- Carries motor, gears, board and cell in the chest of a 34 g flying toy.
- Datum: rotor axis x = y = 0, y to the back; z = 0 at the motor's front face.
- Motor: 8.5 mm can, shaft up, at y 9.72, giving off about 1.1 W. Its pinion, 3.2 mm across, is fitted first.
- Rotor shaft foot: 1.1 mm, ending at z -0.5. Two 1 mm idler axles at x 10.29, y ±2.1 end there too. Gears rest at z 1.
- Upper frame: 0.8 mm plate, underside at z 7.2, with 1.56 mm holes at x ±13.8.
- Chest bosses: 2.9 mm, along y, at x ±14.8, z -4.8.
- Board: front face at y 3.5; 1.4 x 4 mm screws at x ±7.3, z -2.2.
- Cell: on 10 x 8 mm foam tape, ahead of the rotor axis.
- Worst load: a 1.5 m fall onto the rotor mast, 0.5 J.
- 200,000 a year.

One piece locates the motor, the shaft's foot and the feet of both axles, so no tolerance builds up between them. I mould it in glass-filled nylon, which keeps its grip on a warm motor.

The motor's socket is 5.6 mm deep and 0.08 mm tight, a strain of 0.9%. Its closed end stops the can and has a 3.6 mm hole for the pinion and two vents.

Shaft and axles stand in blind bores 1.8 mm deep with 0.06 mm of play, since more would spoil the meshes.

The 0.8 mm plate alone would bend in a fall on the mast. An upright web under it, about 1 mm thick at the top, carries the blow to two ears on the chest bosses. In the middle it reaches 10.6 mm down and gives the tape a flat face. A rib ties the mast to the motor.

Two pillars end in 1.5 mm pegs that pass through the upper frame and are staked, which saves screws. Straight side pins form the holes for bosses and board screws.

The boss for the board screw at x 7.3 stands only 0.24 mm from the boss of the axle at y 2.1. Left open, that gap would take a sliver of mould steel 1.6 mm high, too thin to last against glass-filled nylon. So a bridge 2 mm wide, centred on y 2.1 and reaching down to z -1.6, joins the two bosses. The steel beside it is at least 0.7 mm thick.

CAD program (FreeCAD, mm):

```python
"""Lower frame, drawn as assembled, with its pegs staked; staked = False gives it as moulded, with straight, longer pegs."""

import math
import FreeCAD as App
import Part
from FreeCAD import Vector

LEAD_IN, FLARE = 0.3, 0.2  # a bore's mouth: so long, and so much wider a side
PLAY = 0.2
GEAR_PLAY = 0.06
SHORT_SCREW = 4
PILOT_D = 1.1
BOSS_D = 2.9
CHEST_SCREW = (14.8, 66)
TAB_R = 2.5
EAR_T = 0.9
SPIGOT_HOLE_D = BOSS_D + PLAY
MODULE = 0.3
PINION_TEETH, MAIN_TEETH, IDLER_TEETH, PINION_SHIFT = 8, 56, 14, 0.4
MOTOR_Y = MODULE * ((PINION_TEETH + MAIN_TEETH) / 2 + PINION_SHIFT)
IDLER_RADIUS = MODULE * (MAIN_TEETH + IDLER_TEETH) / 2
IDLER_ANGLE = math.degrees(math.asin(MODULE * IDLER_TEETH / 2 / IDLER_RADIUS))
IDLERS = [(IDLER_RADIUS * math.cos(math.radians(IDLER_ANGLE)), way * IDLER_RADIUS * math.sin(math.radians(IDLER_ANGLE))) for way in (-1, 1)]
MOTOR_D = 8.5
PLATE_T = 0.8
FRAME_Z = 70.8
DECK_Z = 78
THRUST_Z = 71.8
IDLER_HUB_D = 2.6
AXLE_D = 1
AXLE_Z = 70.3
PILLAR_X, PILLAR_D, PEG_D, STAKE = 13.8, 2.3, 1.5, (1.3, 1, 0.7)  # a stake's head: radius at its foot and top, height
MOTOR_SOCKET_D, MOTOR_SOCKET_DEPTH, MOTOR_PRESS, MOTOR_LEAD_IN, PINION_HOLE_D = 10, 5.6, 0.08, 0.6, 3.6
END_VENT_D, END_VENT_X = 1.6, 3.1  # over the motor's front face
FOOT_BOSS_D, SPINE_DEPTH = 2.8, 2.4  # the spine is a rib from the mast to the motor
BRIDGE_W, BRIDGE_DEPTH = 2, 1.6  # the bridge fills the narrow gap between a board screw's boss and an axle's
EAR_REACH = CHEST_SCREW[0] + TAB_R
WEB = [(0, 0), (EAR_REACH - 0.1, 0), (EAR_REACH - 0.2, -6.2), (16, -7.3), (13.4, -7.3), (11.4, -4.6), (7.6, -4.6), (5, -10.6), (0, -10.6)]
LOWER_PLATE = [(-EAR_REACH, -1.5), (8.2, -1.5), (9.2, -3.7), (11.6, -3.7), (14.6, -1.5), (EAR_REACH, -1.5), (EAR_REACH, 0.4), (11.6, 3.7), (6, 3.7), (4, 7), (-4, 7), (-6, 3.7), (-9.2, 3.7), (-10.2, 1.5), (-15, 1.5), (-EAR_REACH, 0.4)]
SHAFT_SEAT_D = 1.1
SHAFT_Z = 70.3
BOARD_Y = 3.5
BOARD_Z = 60
BOARD_HOLES = [(-7.3, 8.6), (7.3, 8.6)]


def post(at, d, start_y, end_y):
    """A round core pin along y at (x, z), d across, from start_y down to end_y."""
    return Part.makeCylinder(d / 2, start_y - end_y, Vector(at[0], start_y, at[1]), Vector(0, -1, 0))


def whole(half):
    """A symmetric outline from its half, which starts and ends on the middle line."""
    return half[1:-1] + [(-x, z) for x, z in half[1:-1][::-1]]


def pairs(at):
    return [(way * at[0], at[1]) for way in (1, -1)]


def on_board(at):
    """A place on the board as (x, z) of the toy, z from its soles."""
    return at[0], BOARD_Z + at[1]


def bored(d, foot, top, lead=LEAD_IN):
    """A bore with a lead-in at its foot."""
    mouth = Part.makeCone(d / 2 + FLARE, d / 2, lead, Vector(0, 0, foot))
    return mouth.fuse(Part.makeCylinder(d / 2, top - foot - lead, Vector(0, 0, foot + lead)))


def bored_down(d, top, foot):
    """A bore with a lead-in at its top."""
    mouth = Part.makeCone(d / 2, d / 2 + FLARE, LEAD_IN, Vector(0, 0, top - LEAD_IN))
    return mouth.fuse(Part.makeCylinder(d / 2, top - LEAD_IN - foot, Vector(0, 0, foot)))


def in_frame(at):
    """A place (x, z) of the toy, z from its soles, in the lower frame's axes."""
    return at[0], at[1] - FRAME_Z


def frame_holes(reach):
    """Along y, from y = reach: for the spigots in the ears, and for the board's screws."""
    ears = [post(in_frame(at), SPIGOT_HOLE_D, reach, -2) for at in pairs(CHEST_SCREW)]
    return ears + [post(in_frame(on_board(at)), PILOT_D, reach, BOARD_Y - SHORT_SCREW + 0.2) for at in BOARD_HOLES]


def rectangle(x, y_min, y_max, z):
    """A rectangular wire at height z, from -x to x."""
    return Part.makePolygon([Vector(-x, y_min, z), Vector(x, y_min, z), Vector(x, y_max, z), Vector(-x, y_max, z), Vector(-x, y_min, z)])


staked = True

socket_r, rise, thrust = MOTOR_SOCKET_D / 2, DECK_Z - FRAME_Z, THRUST_Z - FRAME_Z
solids, holes = [], []

# Web, thinner towards its foot
outline = [Vector(x, -2 * EAR_T, z) for x, z in whole(WEB)]
web = Part.Face(Part.makePolygon(outline + outline[:1])).extrude(Vector(0, 4 * EAR_T, 0))
web_depth = 12
inset = web_depth * math.tan(math.radians(0.6))
draft = Part.makeLoft([
    rectangle(1.5 * EAR_REACH, -EAR_T - 0.05, 0.05, 0),
    rectangle(1.5 * EAR_REACH - inset, -EAR_T - 0.05 + inset, 0.05 - inset, -web_depth),
], True, True)
web = web.common(draft)

# Plate
outline = [Vector(x, y, 0) for x, y in LOWER_PLATE]
plate = Part.Face(Part.makePolygon(outline + outline[:1])).extrude(Vector(0, 0, PLATE_T))
plate = plate.makeFillet(0.6, [e for e in plate.Edges if e.BoundBox.ZLength > PLATE_T / 2])
solids.append(plate)
solids.append(Part.makeCylinder(socket_r + 0.1, PLATE_T, Vector(0, MOTOR_Y, 0)))

# Spine and bridge
solids.append(Part.makeBox(PLATE_T, MOTOR_Y, SPINE_DEPTH, Vector(-PLATE_T / 2, -EAR_T / 2, -SPINE_DEPTH)))
solids.append(Part.makeBox(IDLERS[1][0] - BOARD_HOLES[1][0], BRIDGE_W, BRIDGE_DEPTH,
                           Vector(BOARD_HOLES[1][0], IDLERS[1][1] - BRIDGE_W / 2, -BRIDGE_DEPTH)))  # from middle to middle; the bores are cut later

# Motor socket
socket = Vector(0, MOTOR_Y, -MOTOR_SOCKET_DEPTH)
solids.append(Part.makeCone(socket_r, socket_r + 0.06, MOTOR_SOCKET_DEPTH, socket))
holes.append(bored(MOTOR_D - MOTOR_PRESS, 0, MOTOR_SOCKET_DEPTH, MOTOR_LEAD_IN).translated(socket))
holes.append(Part.makeCylinder(PINION_HOLE_D / 2, MOTOR_SOCKET_DEPTH + PLATE_T, socket))
for x in (-END_VENT_X, END_VENT_X):
    holes.append(Part.makeCylinder(END_VENT_D / 2, MOTOR_SOCKET_DEPTH + PLATE_T, socket + Vector(x, 0, 0)))

# Bosses of the shaft and the axles
for at, d, shank, end in [((0, 0), FOOT_BOSS_D, SHAFT_SEAT_D, SHAFT_Z)] + [(at, IDLER_HUB_D, AXLE_D, AXLE_Z) for at in IDLERS]:
    floor = end - LEAD_IN - FRAME_Z
    solids.append(Part.makeCylinder(d / 2, thrust - floor + PLATE_T, Vector(at[0], at[1], floor - PLATE_T)))
    holes.append(bored_down(shank + GEAR_PLAY, thrust, floor).translated(Vector(at[0], at[1], 0)))

# Bosses of the board's screws
for at in BOARD_HOLES:
    x, z = in_frame(on_board(at))
    r, y = BOSS_D / 2, -EAR_T / 2
    arc = Part.Arc(Vector(x - r, y, z), Vector(x, y, z - r), Vector(x + r, y, z)).toShape()
    sides = Part.makePolygon([Vector(x + r, y, z), Vector(x + r, y, 0), Vector(x - r, y, 0), Vector(x - r, y, z)])
    solids.append(Part.Face(Part.Wire([arc] + sides.Edges)).extrude(Vector(0, BOARD_Y + EAR_T / 2, 0)))

# Pillars and their pegs
for x in (-PILLAR_X, PILLAR_X):
    foot = Vector(x, 0, 0)
    solids.append(Part.makeCone(PILLAR_D / 2 + 0.08, PILLAR_D / 2, rise, foot))
    if staked:
        solids.append(Part.makeCylinder(PEG_D / 2, rise + PLATE_T, foot))
        solids.append(Part.makeCone(*STAKE, Vector(x, 0, rise + PLATE_T)))
    else:
        spare = Part.makeCone(*STAKE).Volume / (math.pi * PEG_D ** 2 / 4)
        peg = Part.makeCylinder(PEG_D / 2, rise + PLATE_T + spare, foot)
        solids.append(peg.makeChamfer(LEAD_IN, [e for e in peg.Edges if e.BoundBox.ZMin > rise]))

holes += frame_holes(BOARD_Y + 1)

frame = web.multiFuse(solids).removeSplitter()
for hole in holes:
    frame = frame.cut(hole)

result = frame.removeSplitter()
Part.show(result)
```
